A toy arm's thumb-worked cord is made in two lengths, and this is one half of the joint between them. It must let a child part and rejoin the line by hand many times, yet never open under a straight pull of up to 17 N. Its own cord, 0.8 mm nylon, arrives on the axis from behind and ends in a knot. The mating plug lies on the same axis. It has a head 4 mm across and 1.55 mm thick, then a neck 2.8 mm across and 1.85 mm long, then a body 5.2 mm across; its cord is knotted at the head's face. The joined pair rides about 20 mm to and fro in an open trough. 100,000 are needed each year.

A pull along the axis must not open the joint, so the plug goes in sideways. Its neck enters a keyhole in a 1.6 mm lip, and its head bears behind that lip. The keyhole is 3 mm wide with a throat of 2.3 mm, so each jaw springs aside by 0.25 mm as the 2.8 mm neck passes.

A short stiff lip would be overstrained by that. I slit the lip at its back and run the pocket right through below it, so the jaws bend on the pocket's 1.2 mm walls over some 6.3 mm. Those walls are flat strips, and the strain is roughly 1.5 × 1.2 × 0.25 / 6.3² = 1.1%, which ABS stands repeatedly; a radius of 0.5 mm at their roots keeps it from gathering there. A back wall with only a 1.2 mm slit in it would leave 1.6 mm of itself on each jaw, with its edge 1.9 mm from the neutral axis of the angle that the two form. The strain there could reach 3 × 1.9 × 0.25 / 6.3² = 3.6%, less what the jaw gives by twisting, and ABS yields at 2 to 3%.

With no back wall behind the head, the keyhole alone stops the plug as it is pushed in. The slit through the lip is therefore only 0.6 mm wide. The neck, 1.4 mm in radius, meets its edges at asin(0.3 / 1.4) = 12° to the push, which friction of 0.3 (17°) keeps from wedging the jaws apart; a 1.2 mm slit would make that 25°.

A pull of 17 N puts 8.5 N on each jaw, some 1.5 mm inside the middle of its wall, and leans it out by about 8.5 × 1.5 × 6.3² / (2 × 2200 × 0.9) = 0.13 mm. The keyhole then measures under 3.3 mm against the 4 mm head, and the throat under 2.6 mm against the 2.8 mm neck, so the joint stays shut.

The pocket, 4.4 mm wide and open at both sides, holds the plug's head and both knots. The cord enters through a 1.2 mm hole from a hollow tail. Two wings span 9.6 mm. The piece is moulded along its bore, with one side action for the pocket.

CAD program (CadQuery, mm):

```python
"""Coupling socket. The plug's neck clicks sideways into its keyhole, between two jaws that spring on the pocket's walls; the plug's head bears behind them."""

import math
import cadquery as cq

DRAFT, LEAST_DRAFT = 1, 0.6
PLAY = 0.2
COUPLING_FACE, COUPLING_LIP, COUPLING_NECK = 2.6, 1, 2.8
SLIT_W = 0.6  # through the lip, between the jaws; too narrow for the plug's neck to wedge them apart


def tan(angle):
    return math.tan(math.radians(angle))


def slab(length, width, radius, z0, z1, mid=0, draft=DRAFT):
    """A pad that is widest at the parting, mid."""
    outline = cq.Sketch().rect(length, width).vertices().fillet(radius)
    parting = cq.Workplane("XY", origin=(0, 0, mid))
    upper = parting.placeSketch(outline).extrude(z1 - mid, taper=draft)
    lower = parting.placeSketch(outline).extrude(z0 - mid, taper=draft)
    return upper.union(lower)


def coupling_room(out=3.2):
    """The pocket for the plug's head and the knots of both cords. It runs right through, so that the jaws' walls are flat strips, with rounded roots."""
    depth = 3.2 + out
    grow = depth * tan(LEAST_DRAFT)  # drawn at its wide end, at the back
    x, low, high = 2.2 + grow, -5.3 - grow, COUPLING_LIP + grow
    room = (
        cq.Sketch()
        .polygon([(-x, low), (x, low), (x, high), (-x, high), (-x, low)])
        .vertices("<Y")
        .fillet(0.5 + grow)
    )
    return cq.Workplane("XZ", origin=(0, out, 0)).placeSketch(room).extrude(depth, taper=LEAST_DRAFT)


throat = COUPLING_NECK / 2 - 0.25
seat = COUPLING_LIP - 0.2

stem = (
    cq.Workplane("XZ")
    .polyline([(0, -14), (2.3, -14), (2.6, -6), (0, -6)])
    .close()
    .revolve(360, (0, 0, 0), (0, 1, 0))
)
neck = (
    cq.Workplane("XY", origin=(0, 0, seat))
    .circle((COUPLING_NECK + PLAY) / 2)
    .extrude(COUPLING_FACE - seat)
)
mouth = (
    cq.Workplane("XY", origin=(0, 0, seat))
    .polyline([(throat, 0), (throat, 1.4), (1.8, 3.2), (-1.8, 3.2), (-throat, 1.4), (-throat, 0)])
    .close()
    .extrude(COUPLING_FACE - seat)
)
slit = (
    cq.Workplane("XY", origin=(0, -1.6, COUPLING_LIP))
    .rect(SLIT_W, 3.2)
    .extrude(COUPLING_FACE - COUPLING_LIP)
)
cord_bore = cq.Workplane("XY", origin=(0, 0, -14)).circle(2.6 / 2).extrude(7.5, taper=3)
cord_hole = cq.Workplane("XY", origin=(0, 0, -6.5)).circle(1.2 / 2).extrude(1.5)

socket = (
    stem
    .union(slab(6.8, 6.2, 0.8, -6.5, COUPLING_FACE, COUPLING_LIP, LEAST_DRAFT))
    .union(slab(9.6, 2, 0.5, -1, COUPLING_FACE, COUPLING_LIP))
    .cut(coupling_room())
    .cut(neck)
    .cut(mouth)
    .cut(slit)
    .cut(cord_bore)
    .cut(cord_hole)
)

result = socket
```
